A clamp arm rests with a vee in each of its two legs on the 16 mm square ends of a shaft, their corners turned down to 21.4 mm across, and something must hold each leg down without play while it passes on up to 190 N m. The leg is 9.5 mm wide, 41 mm long at the shaft and flat in the plane of the shaft's axis, out of which half the square rises with its corner upward; M6 threads lie 15.5 mm either side of the axis and 0.25 mm from the leg's middle toward the shaft's end, for 16 mm screws with 10 mm heads on 0.7 mm conical washers, tightened to 8.7 N m, and everything that turns must stay within 27 mm of the axis. Users change arms on the fixture, among weld spatter; 30,000 pieces a year.

Play is the enemy here, because a loose square hammers itself looser. If both ends of the cap seated on the arm, the screws would press flange on flange and the vee might stay slack. So only one end seats; the other stands 1 mm clear. The user tightens the seated side first, and the second screw then pulls the vee onto the square.

The vee is 11.3 mm deep, half the diagonal of a sharp 16 mm square. The shaft's turned corners reach only 10.7 mm, so a radius of up to 0.8 mm in the vee's root clears them. The back rises to 15.5 mm and leaves 4.2 mm of steel above the corner. The flanges are level at 7 mm, and the back is 20.5 mm wide, so the screw heads just fit beside it and stay inside the 27 mm circle. The holes lie in the middle of the cap and give the screws 0.2 mm a side, less than the threads' 0.25 mm offset. So the cap can't lie flush with the leg: it stands out toward the shaft's end by 0.05 to 0.45 mm. That does no harm, since the screw heads stand out 0.5 mm there.

The section over the corner is thin, so I use 42CrMo4, quenched and tempered to 44 HRC. The shape is a plain profile 9.5 mm thick, so it is milled from flat bar, with seat, vee and 6.4 mm holes in one set-up.

The model, in build123d:

```python
"""Arm cap. Origin on the shaft's axis, in the middle of the cap's thickness; y points up, away from the leg, and z along the shaft."""

import math
from build123d import *

SQUARE = 16
SHAFT_L = 54
ARM_GAP = 35
LEG_T = (SHAFT_L - ARM_GAP) / 2
NOTCH = SQUARE / math.sqrt(2)
HUB_W = 41
CLAMP_PITCH = 31
CLAMP_CLEAR = 6.4
CLAMP_FLANGE, CLAMP_BACK, CLAMP_BACK_W, CLAMP_GAP = 7, 15.5, 20.5, 1


def facing(normal, points):
    """Places for holes, their z out of the face."""
    return [Plane(origin=point, z_dir=normal).location for point in points]


def arm_cap_outline():
    """It seats on the leg at the screw on the -x side and leaves a gap at the one on the +x side, which draws the vee tight."""
    end, back = HUB_W / 2, CLAMP_BACK_W / 2
    with BuildSketch() as s:
        Polygon((-end, 0), (-NOTCH, 0), (0, NOTCH), (NOTCH - CLAMP_GAP, CLAMP_GAP), (end, CLAMP_GAP), (end, CLAMP_FLANGE), (back, CLAMP_FLANGE), (back, CLAMP_BACK), (-back, CLAMP_BACK), (-back, CLAMP_FLANGE), (-end, CLAMP_FLANGE), align=None)
    return s.sketch


with BuildPart() as p:
    extrude(arm_cap_outline(), LEG_T / 2, both=True)
    with Locations(*facing((0, 1, 0), [(s * CLAMP_PITCH / 2, CLAMP_FLANGE, 0) for s in (1, -1)])):
        Hole(CLAMP_CLEAR / 2, CLAMP_FLANGE)

result = p.part
```
